Please design the piece that carries a drone's motor plate on the end of its arm. Datum: the rotor's axis, at the height of the arm's axis; the arm comes from -x.

The arm is a 16 mm tube with 1 mm of wall that ends at x = -26, with a vertical hole for an M2.5 bolt at x = -40.5. A separate cap lies over the tube; the bolt draws it down. Its lower edges are at z = 1.8.

The motor plate's underside is at z = 1. It begins at x = -21.7, and four 2.2 mm tapping screws, 7.5 mm long below the plate, come down at (-16.5, ±17) and (19.8, ±14). The plate's corners are (-21.7, ±12.4), (-20, ±20.5), (-12, ±20.5), (-8, ±17.5), (14, ±17.5), (23, ±17), (23, ±9) and (25, ±5), all but the first pair rounded by 3 mm. Three 1.8 mm leads leave the tube's end and must get out to the motor.

Thrust is 16 N upward, torque 0.46 N m. It gets dunked in salt water and must not hold any. Six a craft: 900 a year.

900 a year of one shape, with a seat, pilots and ribs, justifies a mould, and PA6-GF30 gives the stiffness. I part the mould at the plate's face, so the piece needs no slides; its outer walls have 1.5 degrees of draft.

Under the tube lies half a sleeve, 29 mm long, with 2.5 mm of wall below. It is open upward. Its edges end at z = 1, which leaves 0.8 mm to the cap, so the bolt closes on the tube and not on the plastic. Rails of 1.3 mm stiffen the edges.

Ahead of it a frame, 8 mm deep, follows the plate's outline. Its middle is open right through: water drains, the leads get out, and the side walls stay near 2.5 mm, which moulds evenly. The lugs at the rear screws are cored for the same reason, by a slot 33 mm long. It leaves 2.2 to 2.6 mm at the lugs' slanted flanks, where a 36 mm slot would leave only 1.0 to 1.4 mm.

Two more places could hold salt water. Between the sleeve's end and the frame the drafts lean apart: a tie only 6 mm deep would leave a slit below z = -5, 0.3 to 0.4 mm wide and 2 mm deep, which would also need a fragile fin in the mould. So the tie goes down the frame's full 8 mm. And the floor of the leads' way lies 1 mm above that of the tube's bore and would dam water in the tube: a groove 3 mm wide runs from the tube's end to the open middle. Its floor is at z = -7.5, 0.5 mm below the bore's, so that tolerances don't raise a new dam; 3 mm of sleeve stay under it.

The four pilots are 1.8 mm and go through, so the 7.5 mm screws never bottom.

The part in CadQuery (millimetres):

```python
"""Motor mount. The rotor's axis is z, and the tube comes from -x. The mould parts where the plate lies."""

import cadquery as cq

ROTOR_R = 345
TUBE_D = 16
TUBE_WALL = 1
TUBE_TO = 319
SLEEVE_FROM, SLEEVE_TO, SLEEVE_W, SLEEVE_H, MOUNT_BOLT_X = -51, -22, 20, 21, -40.5  # measured from the rotor's axis
MOUNT_SCREWS = [(-16.5, 17), (-16.5, -17), (19.8, 14), (19.8, -14)]
MOUNT_OUTLINE = [(-22, 11), (-20, 20.5), (-12, 20.5), (-8, 17.5), (14, 17.5), (23, 17), (23, 9), (25, 5)]  # one side
MOUNT_TOP = 1
MOUNT_DEPTH = 8
MOUNT_WALL = 2.5
MOUNT_RAIL = 1.3
SLEEVE_BEVEL = 4.5
CLEAR = {2: 2.4, 2.5: 2.7, 3: 3.4}
TAPPING_PILOT = 1.8
DRAFT, PIN_DRAFT = 1.5, 0.6


def mount_outline():
    points = [(x, -y) for x, y in MOUNT_OUTLINE] + MOUNT_OUTLINE[::-1]
    return cq.Sketch().polygon(points + points[:1]).vertices("not <X").fillet(3).reset()


def tube_seat(leads_to):
    """The room for the tube, and beyond its end the way for the leads. Both open upward, and half of a sleeve is sunk round them."""
    seat = cq.Workplane("YZ")
    for d, end in ((TUBE_D, TUBE_TO - ROTOR_R), (TUBE_D - 4 * TUBE_WALL, leads_to)):
        channel = (
            cq.Workplane("YZ", origin=(SLEEVE_FROM - 2, 0, 0))
            .moveTo(-d / 2, TUBE_D)
            .lineTo(-d / 2, 0)
            .threePointArc((0, -d / 2), (d / 2, 0))
            .lineTo(d / 2, TUBE_D)
            .close()
            .extrude(end - SLEEVE_FROM + 2)
        )
        seat = seat.add(channel)
    return seat.combine()


def half_sleeve(seam, rail):
    """What lies under the tube, from the face at z = seam down, with side rails so deep."""
    length = SLEEVE_TO - SLEEVE_FROM
    middle = (SLEEVE_FROM + length / 2, 0, seam)
    rails = (
        cq.Workplane("XY", origin=middle)
        .rect(length, SLEEVE_W + 2 * MOUNT_RAIL)
        .extrude(-rail, taper=DRAFT)
    )
    return (
        cq.Workplane("XY", origin=middle)
        .rect(length, SLEEVE_W)
        .extrude(-SLEEVE_H / 2 - seam, taper=DRAFT)
        .faces("<Z")
        .edges("|X")
        .chamfer(SLEEVE_BEVEL)
        .union(rails)
    )


parting = cq.Plane.named("XY", (0, 0, MOUNT_TOP))

frame = cq.Workplane(parting).placeSketch(mount_outline()).extrude(-MOUNT_DEPTH, taper=DRAFT)

# ties the sleeve to the frame, right down, so that no slit holds water
tie = (
    cq.Workplane(parting)
    .center(SLEEVE_TO, 0)
    .rect(3, SLEEVE_W + 2 * MOUNT_RAIL)
    .extrude(-MOUNT_DEPTH, taper=DRAFT)
)

# cores out the rear lugs, and spares their slanted flanks
lug_slot = (
    cq.Workplane("XY", origin=(-11.5, 0, MOUNT_TOP - MOUNT_DEPTH))
    .slot2D(2 * (MOUNT_OUTLINE[1][1] - 4), 5, angle=90)
    .extrude(MOUNT_DEPTH)
)
core = (
    cq.Workplane("XY", origin=(0, 0, MOUNT_TOP - MOUNT_DEPTH))
    .rect(-2 * SLEEVE_TO - 3, 2 * (17.5 - MOUNT_WALL))  # open, so that it drains
    .extrude(MOUNT_DEPTH)
    .edges("|Z")
    .fillet(9)
    .union(lug_slot)
    .faces("<Z")
    .wires()
    .toPending()
    .extrude(MOUNT_DEPTH, taper=DRAFT, combine=False)  # the outline of both, drafted as one
)

# groove that drains the tube's bore
groove = cq.Workplane(
    "XY", origin=(SLEEVE_TO + 2 - 7, 0, TUBE_WALL - TUBE_D / 2 - 0.5)
).box(7, 3, 2, centered=(False, True, False))

bolt_hole = (
    cq.Workplane(parting)
    .moveTo(MOUNT_BOLT_X, 0)
    .circle(CLEAR[2.5] / 2)
    .extrude(-SLEEVE_H)
)

pilots = (
    cq.Workplane(parting)
    .pushPoints(MOUNT_SCREWS)
    .circle(TAPPING_PILOT / 2)
    .extrude(-MOUNT_DEPTH, taper=PIN_DRAFT)
)

result = (
    half_sleeve(MOUNT_TOP, MOUNT_DEPTH - 2)
    .union(frame)
    .union(tie)
    .cut(core)
    .cut(tube_seat(SLEEVE_TO + 2))
    .cut(groove)
    .cut(bolt_hole)
    .cut(pilots)
)
```
